- Twelve a year, for the cranks of a small walking robot. Each pin drives one leg post in a circle.
- Datum: the inner face of the crank arm, on the pin's axis.
- Crank arm: brass, 1.2 mm thick, with a 0.85 mm hole. The metal round the hole has a radius of 1.3 mm, except toward the crank shaft: the shaft's end begins 1 mm from the pin's axis, and is flush with the arm's outer face.
- Leg bearing: brass, 0.9 mm bore, from 1.6 to 4.5 mm. It must turn freely, and it must not rub on the arm.
- Load: 4.6 N across the pin at 4.1 mm when a foot jams, plus 6.5 N mm of tilt from the foot's weight.
- Motion: about 700 rpm, with a drop of oil.

A 0.8 mm pin that overhangs 3 mm is a bending problem. From the last support to the load is 2.6 mm, so the moment is 4.6 x 2.6 + 6.5 = 18.5 N mm. On 0.8 mm that makes about 370 MPa, too much for brass or mild steel. I turn the pin from quenched and tempered 42CrMo4, which holds that with a wide margin and needs no heat treatment afterwards.

The hole in the arm is only 1.2 mm deep, and its thin ring of solder shouldn't carry the bending alone. So the pin has a flange, 2.4 mm across and 0.3 mm thick, soldered flat on the arm's outer face. The flange also keeps the bearing off the arm, with 0.1 mm of play.

The seat and the journal are both 0.8 mm. The outer end is flush with the bearing and has a 0.2 mm chamfer, so that the bearing slides on easily.

The model, in build123d:

```python
"""Crank pin."""

from build123d import *

STEEL_D = 0.8
LEAD_IN = 0.2  # chamfer on the end of a turned piece or wire that goes into a hole
WEB_X = 4.1
WEB_T = 1.2
CRANK_PIN_X = 8.6  # outer end of the pin and of its bearing; like WEB_X, the arm's inner face, it counts from the robot's middle
PIN_FLANGE_D, PIN_FLANGE_H = 2.4, 0.3  # soldered flat on the arm, it takes the pin's bending
CRANK_PIN = [(STEEL_D, 0, WEB_T), (PIN_FLANGE_D, WEB_T, WEB_T + PIN_FLANGE_H), (STEEL_D, WEB_T + PIN_FLANGE_H, CRANK_PIN_X - WEB_X)]
steps = CRANK_PIN
bore = 0.0
lead = [-1]

with BuildPart() as piece:
    with BuildSketch(Plane.XZ):
        Polygon((bore / 2, steps[0][1]), *[(d / 2, z) for d, *ends in steps for z in ends], (bore / 2, steps[-1][2]), align=None)
    revolve(axis=Axis.Z)
    for end in lead:
        chamfer(piece.faces().sort_by(Axis.Z)[end].outer_wire().edges(), LEAD_IN)

result = piece.part
```
